A starter's fork slides a collar along a sleeve; this is the collar's front half, which takes the push. Heights are from the sleeve's rear end.
- Sleeve: 23.6 mm diameter. The collar slides on it by 10.5 mm and should tilt by no more than 3°.
- A wire ring on the sleeve stops the collar at 2.5.
- A conical spring presses on the front at 7.5 with 40 to 85 N. It is 28.8 mm outside there, and reaches out to 38 mm diameter at its far end, which nests towards the collar.
- The fork's two pads, 5 mm thick and 35 mm apart, push from behind with 100 N. The collar's rear half has its pad face at 0.8; the pads need 0.4 to 1 mm of play.
- The rear half has a neck with a 25.8 mm bore, to be joined to this piece.
- 50,000 a year, greased.

One drawing in 1 mm DC01 gives the push face, the spring's seat and the guide together, with far less waste than turning from bar. The face lies between 6.5 and 7.5 mm, which leaves the pads 5.7 mm.

The tube runs back to 2.5 mm, where its end rests on the wire ring. Its 23.8 mm bore gives 0.2 mm of play, and it is straight for 3.5 mm behind the bend. That holds the tilt to about 2.8°, just inside the limit; the stop ring leaves no room for a longer guide. Outside, the tube measures 25.8 mm and fills the neck, where it is laser welded.

The turned-up rim, 40.6 mm across, stiffens the thin face against the two pads and stands outside the spring's largest turn. Bends are round and there is no undercut. After welding, the collar is carbonitrided so that pads and sleeve don't wear it.

The part in CadQuery (millimetres):

```python
"""Collar dish. The part's z = 0 is the rear of the push face, and z points forward, to the spring; DISH_Z, RING_Z and TUBE_Z are from the sleeve's rear end."""

from math import radians, sin, tan
import cadquery as cq

DISH_D, DISH_T, DISH_Z, DISH_H, DISH_R, RIM_ANGLE = 40.6, 1, 6.5, 2.3, 0.8, 80
TUBE_BORE, TUBE_R = 23.8, 0.5
RING_WIRE = 1.4
RING_Z = 1.8
TUBE_Z = RING_Z + RING_WIRE / 2


def rim_r(z):
    """Radius of the outside of the sloping rim at height z."""
    return DISH_D / 2 - (DISH_H - z) / tan(radians(RIM_ANGLE))


rim_t = DISH_T / sin(radians(RIM_ANGLE))  # level thickness of the rim
bore_r = TUBE_BORE / 2
tube_r = bore_r + DISH_T
tube_end = TUBE_Z - DISH_Z

# The inside and outside of the two bends, as sharp corners
tube_top = (bore_r, DISH_T)
rim_inside = (rim_r(DISH_T) - rim_t, DISH_T)
rim_outside = (rim_r(0), 0)
tube_root = (tube_r, 0)

profile = cq.Sketch().polygon(
    [
        (bore_r, tube_end),
        tube_top,
        rim_inside,
        (DISH_D / 2 - rim_t, DISH_H),
        (DISH_D / 2, DISH_H),
        rim_outside,
        tube_root,
        (tube_r, tube_end),
        (bore_r, tube_end),
    ]
)
for corner, radius in [
    (tube_top, TUBE_R + DISH_T),
    (rim_inside, DISH_R),
    (rim_outside, DISH_R + DISH_T),
    (tube_root, TUBE_R),
]:
    profile = profile.reset().vertices(cq.selectors.NearestToPointSelector(corner)).fillet(radius)

dish = cq.Workplane("XZ").placeSketch(profile.reset()).revolve(360, (0, 0, 0), (0, 1, 0))

result = dish
```
